On the rear end of a motor's stator, this piece keeps the coils off the iron and brings their ends to a circuit board. Heights are from the iron's rear face.

- Iron: bore 20.8 mm, twelve teeth 2.6 mm wide starting on +x, slots out to radius 16.5 mm. Three 1 mm holes lie at radius 16.8 mm, at 0, 120 and 240 degrees.
- Paper liners, 0.18 mm thick, line the slots and stand 2.5 mm proud. Wire must not touch their cut edges.
- Coils occupy radius 11.7 to 15.9 mm.
- Twelve pins, 0.5 x 5 mm, stand at radius 10.75 mm on the teeth; each takes a wire wrap 0.8 mm high.
- Board: underside at 5.6, 1.2 mm thick, 35 mm across. Its 1.2 mm wide key slot is at 195 degrees, radius 16.9 mm.

The 20.2 mm rotor ends level with the iron, and a 19 mm bearing must pass through. Housing bore: 36.2 mm. The winding reaches 100 °C and is potted. Quantity: 100,000 a year.

Twelve small posts, thin walls and embedded pins call for a moulding, with the pins as inserts. PBT-GF30 V0 insulates, resists flame and stays stiff at 100 °C.

The base follows the iron's teeth up to 2.5 mm, level with the liners. Rounded crowns then rise to 3 mm and are 2.96 mm wide, so they cover the liners' cut edges and the wire bends over plastic only. Inner guides, 4.4 mm high, and an outer ring, 5.6 mm high, keep the end turns between them. The board rests on the ring, turned to its angle by a 1 mm key.

Each pin sits 1.8 mm deep in a 1.9 mm post and ends 0.8 mm above the board for soldering. The posts reach inward to a 19.6 mm circle: the bearing passes, the rotor would not. They therefore start 1.2 mm above the iron, clear of the rotor's end. Three 0.8 mm pegs locate the piece on the stack.

The part in CadQuery (millimetres):

```python
"""Rear insulator."""

from math import cos, hypot, radians, sin, sqrt, tan
import cadquery as cq

MOULD_PLAY = 0.2  # across a moulded peg, pilot or seat
SLOTS = 12
TOOTH_W, SLOT_OPENING, SLOT_BOTTOM_R, SLOT_CORNER_R = 2.6, 1.3, 16.5, 0.4
TIP_R, SHOE_R = 11.1, 11.45
STACK_HOLES, STACK_HOLE_R, STACK_HOLE_D = 3, 16.8, 1  # one in each phase
LINER_T = 0.18
LINER_OVERHANG = 2.5
INSULATOR_D, INSULATOR_BORE, INSULATOR_H, GUIDE_H = 35, 21.2, 5.6, 4.4
CROWN_H, CROWN_R = 3, 0.4
COIL_FROM = 11.7
PIN_R, PIN_D, PIN_L, PIN_DEPTH, PIN_POST_D, PIN_POST_Z = 10.75, 0.5, 5, 1.8, 1.9, 1.2
BOARD_T = 1.2
BOARD_KEY_ANGLE = 195
BOARD_KEY_D = 1
SLOT_PITCH = 360 / SLOTS
LINED_TOOTH_W = TOOTH_W + 2 * LINER_T
INSULATOR_RING_R = SLOT_BOTTOM_R - LINER_T
BOARD_KEY_R = (INSULATOR_RING_R + INSULATOR_D / 2) / 2


def polar(r, angle):
    return r * cos(radians(angle)), r * sin(radians(angle))


def stator_slot(h, inset=0):
    """One slot about +x, without its opening."""
    c, s = polar(1, SLOT_PITCH / 2)
    w = TOOTH_W / 2
    (x1, y1), (x2, y2) = [(r * c + w * s, r * s - w * c) for r in (SHOE_R, sqrt(SLOT_BOTTOM_R**2 - w**2))]
    slot = (
        cq.Workplane("XY")
        .moveTo(TIP_R, -SLOT_OPENING / 2)
        .lineTo(x1, -y1)
        .lineTo(x2, -y2)
        .threePointArc((SLOT_BOTTOM_R, 0), (x2, y2))
        .lineTo(x1, y1)
        .lineTo(TIP_R, SLOT_OPENING / 2)
        .close()
    )
    if inset:
        slot = slot.offset2D(-inset, "intersection")
    return slot.extrude(h).edges("|Z").edges(">X").fillet(SLOT_CORNER_R - inset)


def stator_ring(d, bore, h, inset=0):
    """A ring with the twelve open slots; a tooth lies on +x."""
    return (
        cq.Workplane("XY")
        .circle(d / 2)
        .circle(bore / 2)
        .extrude(h)
        .polarArray(0, SLOT_PITCH / 2, 360, SLOTS)
        .eachpoint(stator_slot(h, inset).val(), combine="cut")
        .polarArray(TIP_R, SLOT_PITCH / 2, 360, SLOTS)
        .rect(2, SLOT_OPENING)
        .cutBlind(h)
    )


def tooth_crown():
    return (
        cq.Workplane("XY")
        .box(SLOT_BOTTOM_R - COIL_FROM, LINED_TOOTH_W, CROWN_H - LINER_OVERHANG, centered=(False, True, False))
        .edges("|X and >Z")
        .fillet(CROWN_R)
        .translate((COIL_FROM, 0, LINER_OVERHANG))
    )


def make_front_insulator():
    """The crowns, guides and ring overhang the liners' cut edges, so that the wire bends over plastic only."""
    # Outer ring and inner guides, which keep the end turns between them
    draft = (INSULATOR_H - LINER_OVERHANG) * tan(radians(0.5))
    ring = (
        cq.Workplane("XZ")
        .polyline([
            (INSULATOR_RING_R, LINER_OVERHANG),
            (INSULATOR_D / 2, LINER_OVERHANG),
            (INSULATOR_D / 2 - draft, INSULATOR_H),
            (INSULATOR_RING_R + draft, INSULATOR_H),
        ])
        .close()
        .revolve(360, (0, 0), (0, 1))
    )
    guide_l = GUIDE_H - LINER_OVERHANG
    inside_coils = (
        cq.Workplane("XY")
        .transformed(rotate=(0, 0, SLOT_PITCH / 2))
        .polygon(SLOTS, 2 * COIL_FROM / cos(radians(SLOT_PITCH / 2)))
        .extrude(guide_l)
    )
    guides = (
        stator_ring(INSULATOR_D, INSULATOR_BORE, guide_l, inset=LINER_T)
        .intersect(inside_coils)
        .translate((0, 0, LINER_OVERHANG))
    )
    peg_r = (STACK_HOLE_D - MOULD_PLAY) / 2
    peg = cq.Solid.makeCone(peg_r - 0.06, peg_r, 1.5, pnt=cq.Vector(0, 0, -1.5))
    return (
        stator_ring(INSULATOR_D, INSULATOR_BORE, LINER_OVERHANG)
        .union(ring)
        .union(guides)
        .polarArray(0, 0, 360, SLOTS)
        .eachpoint(tooth_crown().val(), combine=True)
        .polarArray(STACK_HOLE_R, 0, 360, STACK_HOLES)
        .eachpoint(peg, combine=True)
    )


def make_rear_insulator():
    """The front insulator with a post on each guide, moulded round a terminal pin, and a key that clocks the connection board."""
    post = cq.Solid.makeCone(
        PIN_POST_D / 2, PIN_POST_D / 2 - 0.03, GUIDE_H - PIN_POST_Z, pnt=cq.Vector(0, 0, PIN_POST_Z)
    )
    pin = make_terminal_pin().translate((0, 0, GUIDE_H - PIN_DEPTH))
    key = cq.Solid.makeCone(
        BOARD_KEY_D / 2,
        BOARD_KEY_D / 2 - 0.1,
        2 * BOARD_T,
        pnt=cq.Vector(*polar(BOARD_KEY_R, BOARD_KEY_ANGLE), INSULATOR_H),
    )
    return (
        make_front_insulator()
        .polarArray(PIN_R, 0, 360, SLOTS)
        .eachpoint(post, combine=True)
        .polarArray(PIN_R, 0, 360, SLOTS)
        .eachpoint(pin.val(), combine="cut")
        .union(cq.Workplane(obj=key))
    )


def make_terminal_pin():
    return cq.Workplane("XY").circle(PIN_D / 2).extrude(PIN_L).edges("%CIRCLE").chamfer(PIN_D / 4)


result = make_rear_insulator()
```
